Design the body of a twin-piston air drive. The datum is the output axis in the pistons' plane.

- Two 116 mm pistons run in 33 mm bores at y = ±31, moving 31.4 mm each way. Their end seals sit 54.7 mm from mid-length.
- Between them turns a 42.5 mm pinion. Its bearings are 58 × 7 mm, seated 18.5 mm below the plane, and 55 × 10 mm, seated 17 mm above.
- A base bolts on 29.5 mm above the plane: four M6 at (±56, ±7.5), 10 mm centring sleeves round two diagonal ones. A 75 mm sleeve flange, 2.5 mm thick, sits under it, held by three M3 screws: one at (32.5, 0), the others 120° round the axis from it.
- A turning carrier passes 31 mm below.
- End caps: M5 at (±56.5, ±15) and (0, ±21.5), 4 mm dowels at (±48, −25).
- Two G1/8 fittings at the rear each feed diagonally opposite chambers.
- An M8 × 1 magnetic switch sits over each bore, 39.4 mm along.

8 bar, 1,500 N along the axis, 400 a year.

Piston and stroke add up to 178.8 mm, so the body is 180 mm long. It is milled from 6061-T6, with the cylinders bored from both ends, honed and hard anodised.

The seals never come nearer the middle than 20 mm, while the 44 mm pinion room opens the bores only to 16.5 mm. No seal crosses that edge in service.

Two 8 mm drillings along the rear wall carry air to both caps, with about 3 mm of metal on either side. Each bearing has its own shoulder, so thrust is taken both ways.

Weight pockets are cut only in the face that the base closes. The face toward the carrier has none to catch chips. Over the cylinders the pockets leave 2.5 mm, and the switch holes 1.0 mm. At 8 bar that 7 mm wide floor sees about 7 MPa.

The weak spot is the upper bearing's shoulder, which thins to 0.9 mm above the bores, where there is no pressure.

The model, in build123d:

```python
"""Housing."""

import math
from typing import NamedTuple
from build123d import *

WIDTH = 122
HOUSING_L, HOUSING_T = 180, 59
SWING = 180
CHAMFER_BASE, CHAMFER_CARRIER = 5, 10
CAP_SCREW_Y = 56.5
CAP_SCREW_Z = 15
CAP_MIDDLE_Z = 21.5
BORE_D, BORE_Y = 33, 31  # cylinders, honed to Ra 0.4
DUCT_D, DUCT_Y, DUCT_Z = 8, 54, 5.5  # long drillings that join opposite chambers
DRIVE_PORTS = [(20, 7), (55, -7)]  # in the rear face
BORE_LEAD = 0.6
CAP_DOWEL, CAP_DOWEL_Y, CAP_DOWEL_Z = (4, 10), 48, -25
JOINT_RING = (77, 1.5)  # O-ring between housing and base, round the sleeve's flange
FACE_GROOVE_DEPTH = 1.15  # for that ring
TIE_X, TIE_Y, TIE_SEAT = 56, 7.5, 10  # screws from the housing into the base
CENTRING_D, CENTRING_L = 10, 6
RELIEF_X, RELIEF_Y, RELIEF_DEPTH, RELIEF_R = (48, 85), (15, 51), 10.5, 6.5  # weight pockets, which the base closes
FLANK_SLOT, FLANK_Y, FLANK_DEPTH = (88, 12), 48, 14  # two more beside the sleeve
MODULE = 1.25
TEETH = 32
PITCH_R = MODULE * TEETH / 2
STROKE = PITCH_R * math.radians(SWING)
GEAR_ROOM_D = 44
OUTPUT_BEARING, OUTPUT_BEARING_Z = (45, 58, 7), -25.5  # 61809: bore, outside, width
REAR_BEARING, REAR_BEARING_Z = (35, 55, 10), 17  # 61907
SEAT_UNDER = 0.02
SLEEVE_FLANGE_D = 75
SLEEVE_BOLT_R = 32.5
SEAL_GROOVE_W = 2
MAGNET_X = 3
SWITCH_AHEAD = 5
SIDE, TOP, END = WIDTH / 2, HOUSING_T / 2, HOUSING_L / 2
SIDES = (-1, 1)
FRONT, REAR, LEFT, RIGHT, DOWN = Rot(90, 0, 0), Rot(-90, 0, 0), Rot(0, -90, 0), Rot(0, 90, 0), Rot(180, 0, 0)
SLEEVE_Z = REAR_BEARING_Z + REAR_BEARING[2]
SWITCH_X = STROKE / 2 + MAGNET_X + SWITCH_AHEAD
CAP_SCREWS = [(s * CAP_SCREW_Y, t * CAP_SCREW_Z) for s in SIDES for t in SIDES] + [(0, t * CAP_MIDDLE_Z) for t in SIDES]
CAP_DOWELS = [(s * CAP_DOWEL_Y, CAP_DOWEL_Z) for s in SIDES]
TIE_SPOTS = [(s * TIE_X, t * TIE_Y) for s in SIDES for t in SIDES]
CENTRING_SPOTS = [(s * TIE_X, s * TIE_Y) for s in SIDES]
SLEEVE_BOLTS = PolarLocations(SLEEVE_BOLT_R, 3).local_locations


def on_side(side, x, z, y=SIDE):
    """A place on the front (-1) or rear (1) of a piece, facing outward."""
    return Pos(x, side * y, z) * (REAR if side > 0 else FRONT)


class Bore(NamedTuple):
    d: float  # of the drill, reamer or boring head
    depth: float  # of the full diameter
    lead: float = 0.3  # chamfer at the mouth
    thread: tuple = ()  # major diameter, pitch, depth
    seat: tuple = ()  # counterbore: diameter, depth
    fit: bool = False  # H7
    flat: bool = False  # a flat floor in place of the drill's point


POINT = math.tan(math.radians(20))  # height of a 140 degree drill point over its radius


def revolved(outline):
    """A solid of revolution about z from points (radius, height)."""
    with BuildPart() as solid:
        with BuildSketch(Plane.XZ):
            Polygon(*outline, align=None)
        revolve(axis=Axis.Z)
    return solid.part


def bore_shape(bore):
    steps = [step for step in (bore.seat, bore.thread[::2], (bore.d, bore.depth)) if step]
    outline, level = [(0, 0), (steps[0][0] / 2 + bore.lead, 0)], bore.lead
    for d, depth in steps:
        outline += [(d / 2, -level), (d / 2, -depth)]
        level = depth
    outline.append((0, -level - (0 if bore.flat else POINT * bore.d / 2)))
    return revolved(list(dict.fromkeys(outline)))


def drill(holes):
    """Cuts each named group of holes; a place's z points out of the material."""
    for bore, places in holes.values():
        with Locations(*places):
            add(bore_shape(bore), mode=Mode.SUBTRACT)


M3_BLIND = Bore(2.5, 8.5, thread=(3, 0.5, 7))
M6_CLEAR = 6.6


def on_end(end, y, z, x=END):
    return Pos(end * x, y, z) * (RIGHT if end > 0 else LEFT)


OUTPUT_SEAT = OUTPUT_BEARING_Z + OUTPUT_BEARING[2]
CAP_DOWEL_HOLE = Bore(CAP_DOWEL[0], CAP_DOWEL[1] / 2 + 0.8, fit=True)
HOUSING_HOLES = {
    "cylinders": (Bore(BORE_D, END + 0.5, BORE_LEAD, fit=True, flat=True), [on_end(e, s * BORE_Y, 0) for e in SIDES for s in SIDES]),  # each seal stays in its half
    "air ducts": (Bore(DUCT_D, END + 1, 0), [on_end(e, DUCT_Y, t * DUCT_Z) for e in SIDES for t in SIDES]),
    "cap threads": (Bore(4.2, 20, thread=(5, 0.8, 17.5)), [on_end(e, y, z) for e in SIDES for y, z in CAP_SCREWS]),
    "dowel holes": (CAP_DOWEL_HOLE, [on_end(e, y, z) for e in SIDES for y, z in CAP_DOWELS]),
    "drive ports G1/8": (Bore(8.8, 10.5, thread=(9.728, 0.907, 8), flat=True), [on_side(1, x, z) for x, z in DRIVE_PORTS]),  # ISO 228
    "tie holes": (Bore(M6_CLEAR, HOUSING_T + 0.5, seat=(11, TIE_SEAT)), [Pos(x, y, -TOP) * DOWN for x, y in TIE_SPOTS]),
    "output seat": (Bore(OUTPUT_BEARING[1] - SEAT_UNDER, OUTPUT_SEAT + TOP, 0.5, fit=True, flat=True), [Pos(0, 0, -TOP) * DOWN]),
    "inner ring room": (Bore(OUTPUT_BEARING[1] - 4, 1, 0, flat=True), [Pos(0, 0, OUTPUT_SEAT) * DOWN]),
    "sleeve pilot": (Bore(SLEEVE_FLANGE_D, TOP - SLEEVE_Z, 0.5, fit=True, flat=True), [Pos(0, 0, TOP)]),
    "rear seat": (Bore(REAR_BEARING[1] - SEAT_UNDER, REAR_BEARING[2], 0.5, fit=True, flat=True), [Pos(0, 0, SLEEVE_Z)]),
    "gear room": (Bore(GEAR_ROOM_D, REAR_BEARING_Z - OUTPUT_SEAT, 0, fit=True, flat=True), [Pos(0, 0, OUTPUT_SEAT + 1) * DOWN]),  # the datum of both bearing seats
    "sleeve threads": (M3_BLIND, [Pos(0, 0, SLEEVE_Z) * place for place in SLEEVE_BOLTS]),
    "centring seats": (Bore(CENTRING_D, CENTRING_L / 2, fit=True, flat=True), [Pos(x, y, TOP) for x, y in CENTRING_SPOTS]),
    "switch threads": (Bore(7, 12, thread=(8, 1, 10.4), flat=True), [Pos(SWITCH_X, s * BORE_Y, TOP) for s in SIDES]),
}


def section_outline():
    """Housing and caps, seen along the pistons."""
    half = [(SIDE - CHAMFER_CARRIER, -TOP), (SIDE, CHAMFER_CARRIER - TOP), (SIDE, TOP - CHAMFER_BASE), (SIDE - CHAMFER_BASE, TOP)]
    return half + [(-y, z) for y, z in reversed(half)]


def relief_sketch():
    """Weight pockets above the cylinders; the face toward the carrier is plain."""
    (x0, x1), (y0, y1) = RELIEF_X, RELIEF_Y
    with BuildSketch() as pockets:
        with GridLocations(x0 + x1, y0 + y1, 2, 2):
            RectangleRounded(x1 - x0, y1 - y0, RELIEF_R)
    return pockets.sketch


def flank_sketch():
    with BuildSketch() as slots:
        with GridLocations(0, 2 * FLANK_Y, 1, 2):
            SlotOverall(*FLANK_SLOT)
    return slots.sketch


pockets = [(relief_sketch(), RELIEF_DEPTH), (flank_sketch(), FLANK_DEPTH)]
with BuildPart() as housing:
    with BuildSketch(Plane.YZ):
        Polygon(*section_outline(), align=None)
    extrude(amount=END, both=True)
    for shape, depth in pockets:
        extrude(Plane.XY.offset(TOP) * shape, amount=depth, dir=(0, 0, -1), mode=Mode.SUBTRACT)
    with BuildSketch(Plane.XY.offset(TOP)):  # groove for the ring that seals the gear room against the base's cavities
        Circle(JOINT_RING[0] / 2 + SEAL_GROOVE_W)
        Circle(JOINT_RING[0] / 2, mode=Mode.SUBTRACT)
    extrude(amount=-FACE_GROOVE_DEPTH, mode=Mode.SUBTRACT)
    drill(HOUSING_HOLES)

result = housing.part
```
